In the front face of a small air cylinder's aluminium body, a 4 x 7 x 2 mm lip seal must be kept from being blown out along the rod. Measured from that face, the body offers a 9 mm H7 seat 1.6 deep, then a taper from 7.8 to 7 mm, and the seal's heel must rest at 2.6; a 3.96 mm rod slides through, and a moving plate comes within 0.8 mm of the face. Proof pressure of 1.05 MPa on the seal's ring area pushes outward with 27 N, and 5,000 are needed a year.

The plate leaves little room ahead of the face and the seat has no thread or groove, so the piece holds by a press fit. It is turned from 6061-T6 and anodised.

The flange is 9.05 h7 and 1.6 mm long, flush with the face. In the 9 H7 seat it is 0.02 to 0.05 mm tight. I estimate that it holds at least 95 N against the 27 N, still to be tested.

A 6.9 mm nose reaches in to 2.6 mm and backs the seal's heel. It ends inside the taper without touching its wall, so only the flange presses.

The hole is 4.4 mm, 0.22 mm clear of the rod all round, so the retainer never acts as a bearing. Its front edge has a 0.3 mm chamfer, and the edges that enter the body are broken by 0.2 mm.

The part in CadQuery (millimetres):

```python
"""Seal retainer. Its flange is pressed in flush with the body's front face, and its nose backs the rod seal's heel."""

import cadquery as cq

BREAK = 0.2  # broken edges
LEAD = 0.3  # lead-in chamfers
ROD_HOLE = 4.4
RETAINER_D, RETAINER_FLANGE, RETAINER_NOSE, RETAINER_NOSE_D = 9, 1.6, 1, 6.9  # shuts the seal's open seat
RETAINER_PRESS = 0.05  # on the anodised flange, h7 in an H7 seat; it alone holds the seal against the pressure
ROD_SEAL_X = RETAINER_FLANGE + RETAINER_NOSE

outer = (RETAINER_D + RETAINER_PRESS) / 2
flange = cq.Workplane("XY").circle(outer).extrude(RETAINER_FLANGE).faces(">Z").chamfer(BREAK)
nose = cq.Workplane("XY").circle(RETAINER_NOSE_D / 2).extrude(ROD_SEAL_X).faces(">Z").chamfer(BREAK)

result = (
    flange.union(nose)
    .cut(cq.Workplane("XY").circle(ROD_HOLE / 2).extrude(ROD_SEAL_X))
    .faces("<Z")
    .edges(cq.selectors.RadiusNthSelector(0))
    .chamfer(LEAD)
)
```
